- Wheel rim for a passenger robot, bolted straight to a geared drive.
- Tyre: puncture-proof 50-203, bead seat 203 mm, 34 mm between the lips. It is stretched on over a lip.
- z runs from the drive's output face toward the chair; the tyre's middle is at z -26.
- Drive output: 40 mm pilot, 3 mm high; six M8 on a 74 mm circle; 6 mm dowel on the same circle, midway between two screws. The screw heads seat at z -9.
- The drive's fixed face stands at z 1.5, outside the 94 mm output flange.
- At the front wheels a foot plate is screwed to the drive. Its outer face stands at z 2, and the heads of its three M6 screws, on a 128 mm circle, reach z -1.3.
- A snap-on hub cap, 98 mm across, catches behind a 39 mm lip whose back is at z -6.5.
- Load 1,000 N at the tyre, 76 N·m drive torque, side scrub when turning on the spot.
- Wet paths, grit. 400 a year.

Everything that matters here is round about one axis, so it is turned from a 6061-T6 disc and then drilled. A casting would save chips but need a tool, and its seats would still have to be turned.

The tyre's bed is 203 mm across between two 3 mm lips of 215 mm, low enough to stretch the tyre over. The barrel under it is 3 mm thick.

The drive's face lies 26 mm inboard of the tyre's middle, so the web sits near the barrel's inner end. It is 6 mm thick and grows to 9 mm at a 98 mm hub, where the M8 heads clamp. The hub ends at z 0, clear of the drive's fixed face. Round it the web's back lies at z -3, which passes the foot plate's screw heads by 1.7 mm.

Eight 44 mm holes lighten the web. On their 146 mm circle they leave spokes 11.9 mm wide at the narrowest. The hub's bore steps from 40 mm for the pilot to 39 mm, and that step is the lip for the cap.

CAD program (OpenSCAD, mm):

```openscad
// Rim.

$fn = 96;
RIM_FN = 288; // facets of the turned body

TRACK = 642;
WHEEL_X = 295;
CLEAR_8 = 9.0;
LEAD = 0.5; // lead-in chamfer
DOWEL_CLEAR = 6.1;
OUTPUT_R = 37;
OUTPUT_N = 6;
PILOT_D = 40;
FLANGE_D = 94;
OUTPUT_GRIP = 9; // metal under the head of an output screw
// ISO 5775 bead seat 203
BEAD_D = 203;
RIM_LIP_D = 215;
RIM_W = 40;
RIM_LIP = 3;
RIM_BORE = 197;
RIM_Z = WHEEL_X - TRACK / 2; // middle of the tyre, from the drive's output face
SPOKE_HOLE_D = 44;
SPOKE_HOLE_R = 73;
SPOKES = 8;
RIM_WEB = 6;
LIP_D = 39;
LIP_Z = -6.5;
eps = 1;

function toward(a, b, d) = a + (b - a) / norm(b - a) * d;

// Half section of a turned piece as (radius, z), from rows of (diameter, z) or (diameter, z, chamfer).
function contour(outside, inside) =
    let (
        rows = concat(outside, [for (k = [len(inside) - 1 : -1 : 0]) inside[k]]),
        n = len(rows),
        corners = [for (row = rows) [row[0] / 2, row[1]]]
    )
    [for (k = [0 : n - 1])
        each len(rows[k]) > 2
            ? [for (j = [k + n - 1, k + 1]) toward(corners[k], corners[j % n], rows[k][2])]
            : [corners[k]]];

RIM_FACE = RIM_Z - RIM_W / 2;
RIM_BACK = RIM_Z + RIM_W / 2;
RIM_WEB_Z = RIM_WEB - OUTPUT_GRIP;
RIM_OUTSIDE = [
    [RIM_LIP_D, RIM_FACE, 1],
    [RIM_LIP_D, RIM_BACK, 1],
    [BEAD_D, RIM_BACK],
    [RIM_BORE, RIM_WEB_Z],
    [FLANGE_D + 4, RIM_WEB_Z],
    [FLANGE_D + 4, 0, LEAD]
];
RIM_INSIDE = [
    [RIM_BORE, RIM_FACE, 1],
    [RIM_BORE, -OUTPUT_GRIP],
    [LIP_D, -OUTPUT_GRIP, LEAD],
    [LIP_D, LIP_Z],
    [PILOT_D, LIP_Z],
    [PILOT_D, 0, LEAD]
];

module hole(d) {
    translate([0, 0, -OUTPUT_GRIP - eps])
        cylinder(d = d, h = OUTPUT_GRIP + 2 * eps);
}

module rim() {
    difference() {
        rotate_extrude($fn = RIM_FN)
            difference() {
                polygon(contour(RIM_OUTSIDE, RIM_INSIDE));
                // tyre seat between the lips
                translate([BEAD_D / 2, RIM_FACE + RIM_LIP])
                    square([(RIM_LIP_D - BEAD_D) / 2 + eps, RIM_W - 2 * RIM_LIP]);
            }
        for (k = [0 : OUTPUT_N - 1])
            rotate([0, 0, (k + 0.5) * 360 / OUTPUT_N])
                translate([OUTPUT_R, 0, 0])
                    hole(CLEAR_8);
        translate([OUTPUT_R, 0, 0])
            hole(DOWEL_CLEAR);
        for (k = [0 : SPOKES - 1])
            rotate([0, 0, k * 360 / SPOKES])
                translate([SPOKE_HOLE_R, 0, 0])
                    hole(SPOKE_HOLE_D);
    }
}

rim();
```
